Two reed switches outside a plastic tube have to know where an actuator's shaft is. We need a carrier on the shaft's tail for a bought magnet, 3 mm across and 6 long.

Datum is the rear face of the shaft's ball bearing; measure rearward. The shaft is 4.97 mm and ends at 9.5, with a flat 2 mm off its axis from 4 to the end. The magnet lies parallel to the shaft, on the side opposite the flat, with its middle level with the switches at 8.5 or so. They sit 11.9 mm from the axis. The tube's bore is 15.8 mm across at 9, a little wider nearer the bearing, and free to 15 mm back. The bearing's outer ring, which stands still, begins at 8.1 mm across.

The shaft turns half a turn at up to 22 rad/s and stops dead. Oil mist; 4,000 a year.

The carrier must not slip when the shaft stops dead, and should add little inertia. I mould it in PBT-GF30, stiff enough to take a thread, and fix it with an M2 set screw on the shaft's flat. That hole is drilled and tapped after moulding, so the mould needs no slide.

The plate is 4.4 mm thick and 8 wide, with ends at 7.5 mm radius. That leaves 0.4 mm to the tube. The magnet sits 5 mm off the axis in a pocket 3.2 mm across and 3.4 deep, with 0.1 mm round it for glue. It stands out at the back, which brings its middle to 8.6 mm, level with the switches.

A hub 7.4 mm across runs forward to 0.3 mm from the bearing. It lengthens the grip on the shaft, and is too small to touch the fixed outer ring. The bore is 5.1 mm, countersunk at its front to start on the shaft.

CAD program (build123d, mm):

```python
"""Magnet lever. Carries the magnet on the side opposite the shaft's flat.

Z runs forward along the shaft's axis. The bearing's rear face, the brief's datum, lies at z = -15 (BOSS_Z); the flat faces +Y.
"""

from collections import namedtuple
from math import radians, tan
from build123d import *

Drilling = namedtuple("Drilling", "d depth drill drill_depth mouth pitch", defaults=[0])
DRILL_POINT = 140
EDGE = 0.3
SHORT_DRAFT = 1
CHAMBER_REAR_Z = -8.5
SEAT_OFFSET = 2.5
Bearing = namedtuple("Bearing", "bore outside width inner_rim outer_rim")
SHAFT_BEARING = Bearing(5, 13, 4, 7.6, 8.1)
BOSS_Z = CHAMBER_REAR_Z - SEAT_OFFSET - SHAFT_BEARING.width
FLANGE_D = 34
MAGNET_LEVER_Z, MAGNET_LEVER_T, MAGNET_LEVER_R, MAGNET_LEVER_W = -24, 4.4, 7.5, 8
MAGNET_HUB_D, MAGNET_HUB_Z, MAGNET_BORE = 7.4, BOSS_Z - EDGE, 5.1
MAGNET_D = 3
MAGNET_POCKET = 3.4
MAGNET_R = 5
GLUE_GAP = 0.2
SET_SCREW_Z = MAGNET_LEVER_Z + MAGNET_LEVER_T / 2
SET_SCREW_HOLE = Drilling(2, 6.5, 1.6, 7.5, 0, 0.4)


def outline(points, plane=Plane.XZ):
    return plane * Face(Wire.make_polygon(points))


def hole_shape(hole):
    """What countersink, drill and tap or reamer take out of a face at z = 0."""
    r, tip = hole.d / 2, hole.drill / 2 / tan(radians(DRILL_POINT / 2))
    over = EDGE / 2
    points = [(0, over), (hole.mouth / 2 + over, over), (r, r - hole.mouth / 2)] if hole.mouth > hole.d else [(0, 0), (r, 0)]
    if hole.drill < hole.d:
        points += [(r, -hole.depth), (hole.drill / 2, -hole.depth)]
    points += [(hole.drill / 2, -hole.drill_depth), (0, -hole.drill_depth - tip)]
    return Solid.revolve(outline(points), 360, Axis.Z)


def drill(hole, spots, outward=(0, 0, 1)):
    with Locations(*[Plane(spot, z_dir=outward) for spot in spots]):
        add(hole_shape(hole), mode=Mode.SUBTRACT)


TOP = (0, 1, 0)
tapped = True

with BuildPart() as lever:
    with BuildSketch(Plane.XY.offset(MAGNET_LEVER_Z)) as plate:
        Circle(MAGNET_LEVER_R)
        Rectangle(MAGNET_LEVER_W, FLANGE_D, mode=Mode.INTERSECT)
        fillet(plate.vertices(), 1)
    extrude(amount=MAGNET_LEVER_T, taper=SHORT_DRAFT)
    with BuildSketch(Plane.XY.offset(MAGNET_LEVER_Z + MAGNET_LEVER_T)):
        Circle(MAGNET_HUB_D / 2)
    extrude(amount=MAGNET_HUB_Z - MAGNET_LEVER_Z - MAGNET_LEVER_T, taper=SHORT_DRAFT)
    with Locations((0, 0, MAGNET_HUB_Z)):
        CounterSinkHole(MAGNET_BORE / 2, MAGNET_BORE / 2 + EDGE, counter_sink_angle=90)
    with Locations((0, -MAGNET_R, MAGNET_LEVER_Z)):
        Hole((MAGNET_D + GLUE_GAP) / 2, MAGNET_POCKET)
    if tapped:
        drill(SET_SCREW_HOLE, [(0, MAGNET_LEVER_R, SET_SCREW_Z)], TOP)

result = lever.part
```
